- Closes the grease room under a robot's base reducer and carries the drive motor beside the axis.
- Datum: the reducer's axis and the base's downward-facing ledge.
- Base: 200 H7 bore above the ledge; five M8 threads at radius 114, at 0, 60, 120, 240 and 300°. Clear radius below the ledge: 140.
- Motor, from below, at x −78.75: pilot 95 × 5, four M8 on a 115 circle, flange 12 thick, screws 25 long; 7.2 kg, 19 N·m at peak. Its pinion, 39 over the teeth, reaches up through the plate and meshes with a gear on the axis.
- Cable sleeve on the axis: pressed seat 52, with a 56 collar underneath.
- Grease above must not leak, but must be drained at an overhaul.
- An M5 earth terminal is needed below.
- 200 a year, 0 to 45 °C.

Gear centres decide this part: the base's bore and the motor's pilot must sit true to each other. I start from a laser-cut S235 disc, 272 mm across, and turn both sides. A 3 mm high spigot centres it in the 200 mm bore, and the motor's pilot is bored 78.75 mm away.

The tooth force is 19 / 0.018 = 1.06 kN. The disc is 16 mm thick, 19 with the spigot, so the motor's M8 screws get 25 − 12 = 13 mm of thread.

Grease needs seals. An O-ring groove from 206 to 212 mm diameter lies inside the ring of fixing screws, and another surrounds the motor's pilot. That one leaves only about 3 mm of steel to the sleeve's seat. Two motor threads open into the grease and need thread lock. The pinion passes through a 44 mm hole. Two M10 × 1 holes take the drain plugs, and the disc is blackened against rust.

The part in CadQuery (millimetres):

```python
"""J1 motor plate. z = 0 is its underside, which takes the motor."""

import math
import cadquery as cq

LEAD = 0.5  # lead-in chamfer of bores and spigots
SLIP = 0.04  # a spigot under its bore
GROOVE = {1.5: (2, 1.2), 2: (2.7, 1.5), 2.5: (3, 2)}  # for an O-ring's cord: width and depth
PITCH = {3: 0.5, 4: 0.7, 5: 0.8, 6: 1, 8: 1.25, 10: 1.5, 12: 1.75, 16: 2}
TAP_DRILL = {3: 2.5, 4: 3.3, 5: 4.2, 6: 5, 8: 6.8, 10: 8.5, 12: 10.2, 16: 14}
CLEAR = {3: 3.4, 4: 4.5, 5: 5.5, 6: 6.6, 8: 9, 10: 11, 12: 13.5}
POINT = 0.3  # height of a drill's point over its diameter


def sin(degrees):
    return math.sin(math.radians(degrees))


def cos(degrees):
    return math.cos(math.radians(degrees))


def polar(r, angle, centre=(0, 0)):
    return (centre[0] + r * cos(angle), centre[1] + r * sin(angle))


def ring(circle, count, start=0, centre=(0, 0)):
    return [polar(circle / 2, start + 360 * k / count, centre) for k in range(count)]


J1_SERVO_PILOT, J1_SERVO_HIGH, J1_SERVO_CIRCLE, J1_SERVO_SCREW = 95, 5, 115, 8
J1_UNIT_SPIGOT = 200
PLUG = 10
PILOT_CORD = 1.5
J1_PLATE_RING = (206, 2.5)
J1_MODULE, J1_PINION_TEETH, J1_WHEEL_TEETH = 1.5, 24, 81
J1_CENTRES = J1_MODULE * (J1_PINION_TEETH + J1_WHEEL_TEETH) / 2
EARTH_SIZE, EARTH_SPOT, EARTH_DEPTH = 5, (92, -48), 8.5
J1_PLATE_R, J1_PLATE_THICK, J1_PLATE_PILOT, J1_PLATE_SPIGOT = 136, 16, 3, J1_UNIT_SPIGOT - 2 * SLIP
J1_PLATE_SIZE, J1_PLATE_SPOTS = 8, [polar(114, a) for a in (0, 60, 120, 240, 300)]
J1_PLUGS, PINION_HOLE = [(20, 78), (20, -78)], 44  # these plugs drain the gears' room at an overhaul
J1_SLEEVE_SEAT = 52


def turn(points):
    """Revolves an outline of radii and heights about z."""
    return cq.Workplane("XZ").polyline(points).close().revolve(360, (0, 0), (0, 1))


def sealed_bore(d, depth):
    """A pilot whose mouth takes an O-ring under the flange."""
    wide, deep = GROOVE[PILOT_CORD]
    r = d / 2
    return turn([(0, 0), (r + wide, 0), (r + wide, deep), (r + LEAD, deep), (r, deep + LEAD), (r, depth), (0, depth)])


def face_groove(o_ring, top):
    hole, cord = o_ring
    wide, deep = GROOVE[cord]
    return cq.Workplane("XY", origin=(0, 0, top - deep)).circle(hole / 2 + wide).circle(hole / 2).extrude(deep)


def tap(size, depth):
    """A blind thread, drilled three pitches deeper."""
    core, deep = TAP_DRILL[size], depth + 3 * PITCH[size]
    return turn([(0, 0), (size / 2, 0), (size / 2, depth), (core / 2, depth), (core / 2, deep), (0, deep + POINT * core)])


thick, pilot = J1_PLATE_THICK, J1_PLATE_SPIGOT / 2
motor = (-J1_CENTRES, 0)
earth_x, earth_y = EARTH_SPOT  # seen from below, as are all spots

plate = (
    cq.Workplane("XY")
    .circle(J1_PLATE_R)
    .extrude(thick)
    .faces(">Z")
    .workplane(origin=(0, 0, thick))
    .circle(pilot)
    .extrude(J1_PLATE_PILOT)
    .faces(">Z")
    .edges()
    .chamfer(LEAD)
    .cut(sealed_bore(J1_SERVO_PILOT, J1_SERVO_HIGH + 1).translate((*motor, 0)))
    .cut(face_groove(J1_PLATE_RING, thick))
    .cut(tap(EARTH_SIZE, EARTH_DEPTH).translate((earth_x, -earth_y, 0)))
)

result = (
    plate.faces("<Z")
    .workplane(origin=(0, 0, 0))
    .pushPoints([(0, 0)])
    .cskHole(J1_SLEEVE_SEAT, J1_SLEEVE_SEAT + 2 * LEAD, 90)
    .pushPoints([motor])
    .hole(PINION_HOLE)
    .pushPoints(ring(J1_SERVO_CIRCLE, 4, 45, motor))
    .hole(J1_SERVO_SCREW)
    .pushPoints(J1_PLATE_SPOTS)
    .hole(CLEAR[J1_PLATE_SIZE])
    .pushPoints(J1_PLUGS)
    .hole(PLUG)
)
```
